- A fingertip presses this to step a power strip's display from one reading to the next.
- Depths are in mm behind the front of the steel face, on the button's axis.
- Face: 1.5 thick, with a hole 12.4 across. A film 0.25 thick lies on its front, with the same hole.
- Switch: on a board behind the face. Its round stem, 3.5 across, ends at depth 4.5; the switch's body begins at depth 10.5.
- The stem travels 0.25 under 3.2 N and returns by itself. The switch has its own end stop.
- The button must not fall out forwards, nor hold the switch down at rest.
- It goes onto the stem before the board is mounted from behind.
- Indoor air, 0 to 45 °C. 4,000 a year.

With only 0.25 mm of travel, stray contact with the face would keep the switch pressed. The button therefore floats. A ledge inside it rests on the stem's end, and its 14 mm flange lies 0.5 mm behind the sheet, touching nothing at rest but too wide for the 12.4 mm hole.

The cap is 11.6 mm across, 0.4 mm clear all round. Its top stands 0.6 mm ahead of the steel, or 0.35 mm above the film, so it is still 0.1 mm proud when fully pressed.

A central sleeve with a 3.7 mm bore reaches 3 mm down the stem to keep the cap straight, and ends 3 mm short of the switch's body. The piece is moulded in PC-ABS, hollowed to an outer wall of about 1.3 mm, with a 1.6 mm top. The gate is on the flange's rim, out of sight.

The part in OpenSCAD (millimetres):

```openscad
// Button. z = 0 is the face. It lies on the switch's stem, and its flange keeps it behind the sheet.

$fn = 96;

SHEET = 1.5;
BUTTON_D = 11.6;
BUTTON_FLANGE = SHEET + 0.5;  // clear of the sheet, so that the switch is never held down
SWITCH_H = 9.5;
CONTROL_Y = 14;

stem = CONTROL_Y - SWITCH_H;
r = BUTTON_D / 2;
top = 0.6;
foot = -BUTTON_FLANGE - 1.2;

fillet = 0.4;
draft = atan(0.05 / (top + BUTTON_FLANGE));  // lean of the button's side
fillet_x = r - 0.05 - fillet * (1 - sin(draft)) / cos(draft);
steps = 24;

module button() {
    rotate_extrude()
        polygon(concat(
            [
                [0, top], [0, -1], [1.1, -1], [1.2, -stem], [1.85, -stem], [1.85, -stem - 3],
                [2.9, -stem - 3], [3, -1], [r - 1.4, -1], [r - 1.3, foot],
                [r + 1.2, foot], [r + 1.2, -BUTTON_FLANGE], [r, -BUTTON_FLANGE]
            ],
            // rounded edge of the face
            [
                for (i = [0 : steps])
                    let (a = draft + (90 - draft) * i / steps)
                    [fillet_x + fillet * cos(a), top - fillet + fillet * sin(a)]
            ]
        ));
}

button();
```
